- Job: in a pallet shuttle, carry the inner ends of two rail beds between two upright frame plates.
- Datum: x from the shuttle's middle, y from the bridge's centreline, heights from the rail beds' top faces.
- Frame plates: lower edges at height 0, at x = 206 to 218 and x = 433.5 to 453.5. Each has M8 threads at y = ±42.
- Rail beds: 60 wide, centred on x = 307.5, starting at y = ±19 and running outward. Each has two countersunk holes for M8 screws at x = 307.5 ± 18, y = ±33, reached from below.
- Above: a turning 20 mm shaft along x, its centre at +31.5. Two chains come down to +1 between x = 395 and 428; the clips on their connecting links reach in to x = 392.
- Beside: two upright plates, at x = 226 to 246 and 369 to 389, straddle the bridge with arches 50 wide, centred on y = 0, and rise by 35. A floor plate, at heights −8 to 0, is cut out for the bridge as far as x = 200 and y = ±53.
- Below: nothing lower than −20.
- Load: the beds together press down with up to 6.2 kN.
- Quantity: 400 a year.

The load has to cross 231.5 mm from the middle of one frame plate to the middle of the other, under a shaft and past two chains. I mill the bridge from S355 flat bar, with a beam 36 wide and 32 deep whose top stays 3.5 mm below the shaft.

Wings 18 thick reach over the beds, which are screwed up against them from below. Wide feet run under both frame plates and take countersunk M8 screws, so nothing hangs below −14.

The chains decide the outer foot. There I cut the top down to −3, which leaves 11 mm of steel. This is the weakest section: 2.56 kN × 53.5 mm = 137 N m on about 42 × 11 mm gives 160 MPa, under half the yield stress. The full beam sees under 60 MPa.

The beam ends 2 mm short of each foot. At the outer one, that keeps it clear of the clips on the chains' connecting links.

The part in CadQuery (millimetres):

```python
"""Bridge. Spans from a web to a side member under the lane shaft; the inner ends of two rail beds hang under its wings.
The rail beds' top faces, height 0 in the brief, lie at z = 50 here."""

import cadquery as cq

LENGTH = 1000
BAR_X = 307.5
WHEEL_INSET = 0.5
PLATE_AT = 46
PLATE_T, WEB_T, FLOOR_T, FLOOR_Z = 20, 12, 8, 42
BED_Z = FLOOR_Z + FLOOR_T
SIDE_X = LENGTH / 2 - WHEEL_INSET - PLATE_AT - PLATE_T
WEB_X = 206
SIDE_OUT = SIDE_X + PLATE_T
WEB_MID, SIDE_MID = WEB_X + WEB_T / 2, SIDE_X + PLATE_T / 2
BED_W = 60
BED_SCREW_X = 18
RIB_TOP = 68
BRIDGE_W, BRIDGE_Z, WING_Y, WING_SCREW_Y, FOOT_Y, FOOT_SCREW_Y = 36, 36, 44, 33, 52, 42
INNER_FOOT, OUTER_FOOT, OUTER_FOOT_TOP = (WEB_MID - 11, WEB_MID + 11), (392, SIDE_OUT), 47
BRIDGE_STEPS = (INNER_FOOT[1] + 2, OUTER_FOOT[0] - 2)  # the beam ends short of its feet, clear of the lane chains' clips
CLEARANCE = {3: 3.4, 4: 4.5, 5: 5.5, 6: 6.6, 8: 9, 10: 11}
BOTH = (-1, 1)


def block(x0, x1, y0, y1, z0, z1):
    center = ((x0 + x1) / 2, (y0 + y1) / 2, (z0 + z1) / 2)
    return cq.Workplane(origin=center).box(abs(x1 - x0), abs(y1 - y0), abs(z1 - z0))


BRIDGE_FEET = [(x, e * FOOT_SCREW_Y) for x in (WEB_MID, SIDE_MID) for e in BOTH]

beam, wings = BRIDGE_W / 2, (BAR_X - BED_W / 2, BAR_X + BED_W / 2)
half = [(INNER_FOOT[0], FOOT_Y), (INNER_FOOT[1], FOOT_Y), (INNER_FOOT[1], beam), (wings[0], beam), (wings[0], WING_Y), (wings[1], WING_Y),
        (wings[1], beam), (OUTER_FOOT[0], beam), (OUTER_FOOT[0], FOOT_Y), (OUTER_FOOT[1], FOOT_Y)]
bridge = (
    cq.Workplane("XY", origin=(0, 0, BRIDGE_Z))
    .polyline([*[(x, -y) for x, y in half], *reversed(half)])
    .close()
    .extrude(RIB_TOP - BRIDGE_Z)
)
# inner corners along the beam, then the outer corners of feet and wings
bridge = bridge.edges("|Z").filter(lambda e: abs(e.Center().y) < beam + 1).fillet(8.5)
bridge = bridge.edges("|Z").filter(lambda e: abs(e.Center().y) > WING_Y - 1).fillet(2)

for foot in ((INNER_FOOT[0], BRIDGE_STEPS[0]), OUTER_FOOT):
    bridge = bridge.cut(block(*foot, -FOOT_Y, FOOT_Y, BED_Z, RIB_TOP))
bridge = bridge.cut(block(BRIDGE_STEPS[1], SIDE_X - 1, -FOOT_Y, FOOT_Y, OUTER_FOOT_TOP, RIB_TOP))  # under the lane chains
for e in BOTH:
    bridge = bridge.cut(block(wings[0] - 10, wings[1] + 10, e * beam, e * WING_Y, BRIDGE_Z, BED_Z))

bridge = (
    bridge.faces(">Z")
    .workplane(origin=(BAR_X, 0, RIB_TOP))
    .rarray(2 * BED_SCREW_X, 2 * WING_SCREW_Y, 2, 2)
    .hole(8)
)
# for ISO 10642 heads
bridge = (
    bridge.faces("<Z")
    .workplane(origin=(0, 0, BRIDGE_Z))
    .pushPoints(BRIDGE_FEET)
    .cskHole(CLEARANCE[8], 2.24 * 8, 90)
)

result = bridge
```
